The height of a cart's feeler wheel is set by sliding its upright 24 mm steel spindle through a holder at the end of an arm, over a range of 100 mm, and locking it there with hand tools. The arm is a steel box tube, 50 mm wide and 25 mm high, that ends 25 mm short of the spindle's axis at the holder's mid-height; a 30 mm washer on the spindle's top comes to rest on the holder at the lowest setting. Wheel and spindle weigh about 36 N, and the load pushes the wheel sideways with some 90 N, 176 mm below the arm's middle; 300 holders a year.

The holder must keep the spindle upright and let it slide when loosened. A solid block does this with one bore and two screws, so it is sawn from S235 bar, 50 x 60 mm and 60 mm long, then drilled and tapped.

The bore is 24.2 mm, which lets the 24 mm spindle slide by hand. It guides the spindle over 60 mm, two and a half diameters. The sideways push makes a moment of 90 N x 176 mm, about 16 N m. Two M10 screws, 32 mm apart in height, press on the spindle from the side away from the arm. Between bore and face they have almost 13 mm of thread.

The block is 60 mm wide behind a 50 mm tube. That leaves 5 mm on each side for a weld. The flat top is a seat for the washer, so a loosened spindle can't drop out.

The part in FreeCAD (millimetres):

```python
"""Spindle clamp."""

import FreeCAD as App
import Part
from FreeCAD import Vector

X = Vector(1, 0, 0)
CLAMP, CLAMP_H, CLAMP_SCREWS, SPINDLE_D = 50, 60, (-16, 16), 24


def holes(shape, points, way, d, depth):
    return shape.cut([Part.makeCylinder(d / 2, depth, p, way) for p in points])


def make_spindle_clamp():
    width = CLAMP + 10
    clamp = Part.makeBox(CLAMP, width, CLAMP_H, Vector(-CLAMP / 2, -width / 2, -CLAMP_H / 2))
    clamp = clamp.cut(Part.makeCylinder(SPINDLE_D / 2 + 0.1, CLAMP_H + 2, Vector(0, 0, -CLAMP_H / 2 - 1)))
    return holes(clamp, [Vector(0, 0, z) for z in CLAMP_SCREWS], X, 10, CLAMP)


result = make_spindle_clamp()
Part.show(result)
```
